Please design the piece that joins a drone's leg to the underside of its frame. One part number must serve all four corners, left and right.

The datum is the centre of the horizontal face under the frame. Three M5 screws come down through 6.7 mm of plate on a 22 mm circle, one of them on the side toward which the leg slopes away. The leg is a 28 mm tube whose axis passes through the datum, 20 degrees off vertical. It ends 19 mm down that axis. An M5 bolt crosses it 39 mm down. Seen along the leg, this bolt lies 49 degrees to one side of the plane of lean on the front left and rear right legs, and 49 degrees to the other on the front right and rear left legs.

The leg pushes up with 184 N at rest and several times that in a landing. It works outdoors in spray. We need 600 a year.

The push of a landing should go from the tube's end straight into metal, not through the cross bolt. So the socket has a solid crown, and its bore ends in a floor 19 mm down the axis, where the tube stands. The bolt keeps the leg from pulling out or turning.

I saw it from 38 mm round bar in 6061-T6, with the top cut at 20 degrees. The bore is 28.2 mm with a small lead-in. It grips 36 mm of tube and leaves a wall of 4.9 mm.

The three M5 threads are 10 mm deep and square to the sloping face. A 13 mm hole between them lightens the crown and still leaves at least 1.7 mm above the bore.

Two 5.3 mm cross holes, 49 degrees to either side of the lean, let one socket fit both hands. Each leg uses one of them. The piece is tumbled and anodised.

CAD program (build123d, mm):

```python
"""Leg socket. The origin is the datum; z runs up the leg's axis, so the frame's horizontal face leans 20 degrees toward +x here."""

import math
from collections import namedtuple
from build123d import *

Bore = namedtuple("Bore", "at along d depth kind", defaults=["plain"])  # kind: plain, one wall, ream, blind ream, tap, blind tap
UP, DOWN = (0, 0, 1), (0, 0, -1)
SIDES = (-1, 1)  # port, starboard
PITCH = {3: 0.5, 4: 0.7, 5: 0.8, 6: 1, 8: 1.25, 18: 1, 42: 3}
PLATE_T = 1.9
ARM_Z = 605
BEAM_H = 70
FRAME_LOW = ARM_Z - BEAM_H / 2
PLATE_LOW = FRAME_LOW - PLATE_T
LEG_PLATE_T = 4.76
SKID_Y = 310
SKID_LEAN = 13
SKID_D = 28
SHOE_D = 48
THIGH = (322, 442)
SOCKET_TILT, SOCKET_D, SOCKET_CROWN, SOCKET_DEPTH, SOCKET_PCD, SOCKET_BOLT = 20, 38, 19, 36, 22, 39
SOCKET_CORE = 13  # a lightening hole in the crown


def sin(angle):
    return math.sin(math.radians(angle))


def cos(angle):
    return math.cos(math.radians(angle))


def polar(radius, angle):
    return radius * cos(angle), radius * sin(angle)


def spot(place, *at):
    """A point of a placed piece, in the frame outside it."""
    return (place * Pos(*at)).position


def way(place, *along):
    return spot(place, *along) - place.position


def facing(at, along):
    """The place of a screw whose shank runs from `at` along `along`."""
    return Plane(at, z_dir=-Vector(along)).location


def outline(points, radius=0):
    area = sum(a[0] * b[1] - a[1] * b[0] for a, b in zip(points, [*points[1:], points[0]]))
    with BuildSketch() as sketch:
        Polygon(*(points if area > 0 else points[::-1]), align=None)
        if radius:
            fillet(sketch.vertices(), radius)
    return sketch.sketch


def turned(profile):
    """A solid about z from its half section (radius, z)."""
    with BuildPart() as part:
        with BuildSketch(Plane.XZ):
            add(outline(profile))
        revolve(axis=Axis.Z)
    return part.part


def pilot_depth(bore):
    return bore.depth + 3 * PITCH[bore.d]


def drill(bores):
    """Cuts holes in the part being built. A blind thread has its pilot hole below it."""
    sizes = [(bore, bore.d, bore.depth) for bore in bores]
    sizes += [(bore, bore.d - PITCH[bore.d], pilot_depth(bore)) for bore in bores if bore.kind == "blind tap"]
    add([Solid.make_cylinder(d / 2, depth, Plane(bore.at, z_dir=bore.along)) for bore, d, depth in sizes], mode=Mode.SUBTRACT)


def across(at, along, d, span):
    """A hole right through a tube or bar of width `span`, centred on `at`."""
    along = Vector(along).normalized()
    return Bore(Vector(at) - along * (span / 2), along, d, span)


def skid_place(side):
    """x lengthwise, y up the leaning plane, z inward."""
    return Rot(0, 0, 90 - side * 90) * Pos(0, SKID_Y, SHOE_D / 2) * Rot(90 + SKID_LEAN, 0, 0)


def leg_place(end, side):
    return skid_place(side) * Rot(0, 0 if end == side else 180, 0)


def on_leg(end, side, point):
    """On the middle line of a leg, z outward."""
    return facing(spot(leg_place(end, side), *point), way(skid_place(side), *UP))


def socket_place(end, side):
    axis = way(leg_place(end, side), *HIP_WAY)
    return Plane(spot(leg_place(end, side), *HIP), x_dir=Vector(UP) - axis * axis.Z, z_dir=axis).location


HIP_WAY = Vector(polar(1, 90 + math.degrees(math.acos(cos(SOCKET_TILT) / cos(SKID_LEAN)))))
HIP = Vector(THIGH) + HIP_WAY * (((PLATE_LOW - LEG_PLATE_T - SHOE_D / 2) / cos(SKID_LEAN) - THIGH[1]) / HIP_WAY.Y)
SOCKET_FACE = Rot(0, SOCKET_TILT, 0)
SOCKET_TAPS = [SOCKET_FACE * Pos(*polar(SOCKET_PCD / 2, angle)) for angle in (0, 120, 240)]
SOCKET_MOUTH = -SOCKET_CROWN - SOCKET_DEPTH
SOCKET_INSIDE = [(SKID_D / 2 + 0.6, SOCKET_MOUTH), (SKID_D / 2 + 0.1, SOCKET_MOUTH + 0.5), (SKID_D / 2 + 0.1, -SOCKET_CROWN)]
SOCKET_BORES = [
    *[Bore(tap.position, way(tap, *DOWN), 5, 10, "blind tap") for tap in SOCKET_TAPS],
    Bore((0, 0, 0), way(SOCKET_FACE, *DOWN), SOCKET_CORE, SOCKET_CROWN - 3, "one wall"),
    # One cross hole for each hand, so that the same socket serves all four legs.
    *[across((0, 0, -SOCKET_BOLT), way(socket_place(1, side).inverse() * on_leg(1, side, HIP), *UP), 5.3, SOCKET_D) for side in SIDES]]

with BuildPart() as part:
    add(turned([*SOCKET_INSIDE, (0, -SOCKET_CROWN), (0, SOCKET_CROWN), (SOCKET_D / 2, SOCKET_CROWN), (SOCKET_D / 2, SOCKET_MOUTH)]))
    split(bisect_by=Plane(SOCKET_FACE), keep=Keep.BOTTOM)
    drill(SOCKET_BORES)

result = part.part
```
